The robot's base is a low box between a floor plate and a deck, 105 mm apart. The deck is an 830 mm square with 200 mm corner radii, and the wall follows its edge. The floor plate is a 960 mm square with 130 mm corner radii, so it stands out 65 mm on each side. You're designing the rear half of its wall, which meets the front half on the box's middle plane. It helps carry a 6 kN m tipping moment from deck to floor.

All supplies enter here. Measure from the rear face's middle and the top of the floor plate. Two connector housings sit 72 mm left and right, 47 mm up. Each needs an 82 × 35 mm window and four M4 screws at ±51.5 across and ±16 in height; its flange is 113 mm wide. Between them, at the same height, goes an air union with an M16 thread. The hall is dusty. 120 a year.

One strip of 8 mm mild steel makes the back and both half sides. The windows and the air union's hole are laser-cut in the flat. The M4 holes are drilled and tapped there, as their 3.3 mm cores are too narrow for a laser in 8 mm plate. Then the two corners are rolled to 192 mm inside, which gives the deck's 200 mm outside. So the only upright welds are the two joints with the front half.

Rolling leaves 430 mm of flat at the back. The connector flanges end 128.5 mm from the middle, well clear of the curves, so they can seat flat against dust.

The 8 mm thickness gives the M4 holes two diameters of thread and the M16 union four turns, so no nuts are needed inside the closed box. The windows have 4 mm corners.

CAD program (CadQuery, mm):

```python
"""Plinth rear wall."""

import cadquery as cq


def grid(us, vs):
    return [(u, v) for u in us for v in vs]


def both(size, middle=0):
    return (middle - size, middle + size)


PLINTH = 830
PLINTH_R = 200
WALL_T = 8
WALL_H = 105
CONNECTOR_X, CONNECTOR_Z, CONNECTOR_WINDOW = 72, 47, (82, 35)  # size 16B bulkhead housings
CONNECTOR_HOLES = grid(both(51.5), both(16))


def make_plinth_wall():
    half = PLINTH / 2
    inner = half - WALL_T
    straight = half - PLINTH_R
    r = PLINTH_R - WALL_T
    return (
        cq.Workplane("XY")
        .moveTo(half, 0)
        .lineTo(half, straight)
        .tangentArcPoint((-PLINTH_R, PLINTH_R))
        .lineTo(-straight, half)
        .tangentArcPoint((-PLINTH_R, -PLINTH_R))
        .lineTo(-half, 0)
        .lineTo(-inner, 0)
        .lineTo(-inner, straight)
        .tangentArcPoint((r, r))
        .lineTo(straight, inner)
        .tangentArcPoint((r, -r))
        .lineTo(inner, 0)
        .close()
        .extrude(WALL_H)
    )


CONNECTOR_SITES = [(x, 0) for x in both(CONNECTOR_X)]

rear = cq.Workplane("XZ", origin=(0, PLINTH / 2, CONNECTOR_Z))

windows = (
    rear.pushPoints(CONNECTOR_SITES)
    .rect(*CONNECTOR_WINDOW)
    .extrude(WALL_T)
    .edges("|Y")
    .fillet(4)
)
connector_holes = (
    rear.pushPoints([(x + u, z + v) for x, z in CONNECTOR_SITES for u, v in CONNECTOR_HOLES])
    .circle(4 / 2)
    .extrude(WALL_T)
)
air_inlet = rear.circle(16 / 2).extrude(WALL_T)

result = make_plinth_wall().cut(windows).cut(connector_holes).cut(air_inlet)
```
